- What it does: two of these in line guide each of a robot bumper's two pins, so that the bumper slides back 5 mm when it touches something.
- Datum: the pin's axis at the block's front face.
- Pin: 10 mm, hardened steel, 100 mm from the bumper carrier to the pin's head. The carrier stands 5 mm ahead of the front block, and the head bears on the rear block's back. The blocks' front faces are 50 mm apart.
- Floor plate above: underside 17 mm up, with 4.5 mm holes 30 mm behind the front face and 13 mm to either side.
- Return spring: 14 mm outside, 20 mm long as fitted, between carrier and front block; 13 to 21 N.
- The pins are 336 mm apart. A knock on one corner must not jam them, nor may a push 65 mm below the axis.
- Dry, dusty, never greased.
- One shape for all positions: 800 a year.

Running dry on steel calls for acetal, which slides without grease. Each block is sawn from bar, and its guide and spring pocket are milled in one set-up so that they share an axis.

The guide is 11.5 mm wide but only 10.3 mm high. Upright play stays at 0.15 mm each way, so the bumper does not droop. Sideways, the pin can turn by 1.5 mm over the 80 mm between the guides' outer ends, about 1.1°. A knock on one corner turns the bumper by 5/336, or 0.9°, so it passes.

The same 80 mm settles the low push: it slides up to a friction of 80 / (2 x 65) = 0.6.

The pocket is 15 mm across and 15 mm deep; with the 5 mm gap it gives the spring its 20 mm. In the rear block it stays empty, the price of one shape. The block is 45 mm long, so 30 mm of guide remains behind the pocket. Two M4 threads, 14 mm deep, lie beside the guide.

The model, in build123d:

```python
"""Guide block. The origin lies on the pin's axis, in the front face. The front block's pocket seats the spring."""

from build123d import *

SIDES = (-1, 1)  # right, left
X, Y, Z = Vector(1, 0, 0), Vector(0, 1, 0), Vector(0, 0, 1)
FAR = 1000  # reaches past any piece
FLOOR_Z = 122
SHAFT_THREAD = 14
GUIDE_Z = 105
GUIDE_L = 45
GUIDE_W = 38
GUIDE_H = 30
GUIDE_SLOT, GUIDE_POCKET = (11.5, 10.3), (15, 15)  # wider than high, so that a knock on one corner does not jam the pins
GUIDE_HOLES = [(-30, side * 13) for side in SIDES]


def across(axis, at):
    """The sketch plane square to an axis. Its coordinates are (y, z), (x, z) or (x, y)."""
    return Plane.YZ.offset(at) if axis == X else Plane.XZ.offset(-at) if axis == Y else Plane.XY.offset(at)


def both(half):
    return -half, half


THROUGH = both(FAR)


def prism(axis, span, outline, radius=0, mode=Mode.ADD):
    with BuildSketch(across(axis, span[0])) as sketch:
        Polygon(*outline, align=None)
        if radius:
            fillet(sketch.vertices(), radius)
    extrude(sketch.sketch, span[1] - span[0], dir=axis, mode=mode)


def block(x, y, z, radius=0, axis=Z, mode=Mode.ADD):
    """A block between two sizes on each axis, its edges along one axis rounded."""
    span, u, v = (x, y, z) if axis == X else (y, x, z) if axis == Y else (z, x, y)
    prism(axis, span, [(u[0], v[0]), (u[1], v[0]), (u[1], v[1]), (u[0], v[1])], radius, mode)


def bosses(axis, span, d, spots=((0, 0),), mode=Mode.ADD):
    with BuildSketch(across(axis, span[0])) as sketch:
        with Locations(*spots):
            Circle(d / 2)
    extrude(sketch.sketch, span[1] - span[0], dir=axis, mode=mode)


def holes(axis, d, spots=((0, 0),), span=THROUGH):
    bosses(axis, span, d, spots, Mode.SUBTRACT)


def slots(axis, width, ends, span=THROUGH):
    with BuildSketch(across(axis, span[0])) as sketch:
        for a, b in ends:
            SlotCenterPoint((Vector(a) + Vector(b)) / 2, b, width)
    extrude(sketch.sketch, span[1] - span[0], dir=axis, mode=Mode.SUBTRACT)


top = FLOOR_Z - GUIDE_Z
with BuildPart() as guide:
    block((-GUIDE_L, 0), both(GUIDE_W / 2), (top - GUIDE_H, top))
    slots(X, GUIDE_SLOT[1], [[(y, 0) for y in both((GUIDE_SLOT[0] - GUIDE_SLOT[1]) / 2)]])
    holes(X, GUIDE_POCKET[0], span=(-GUIDE_POCKET[1], 0))
    holes(Z, 4, GUIDE_HOLES, (top - SHAFT_THREAD, FAR))

result = guide.part
```
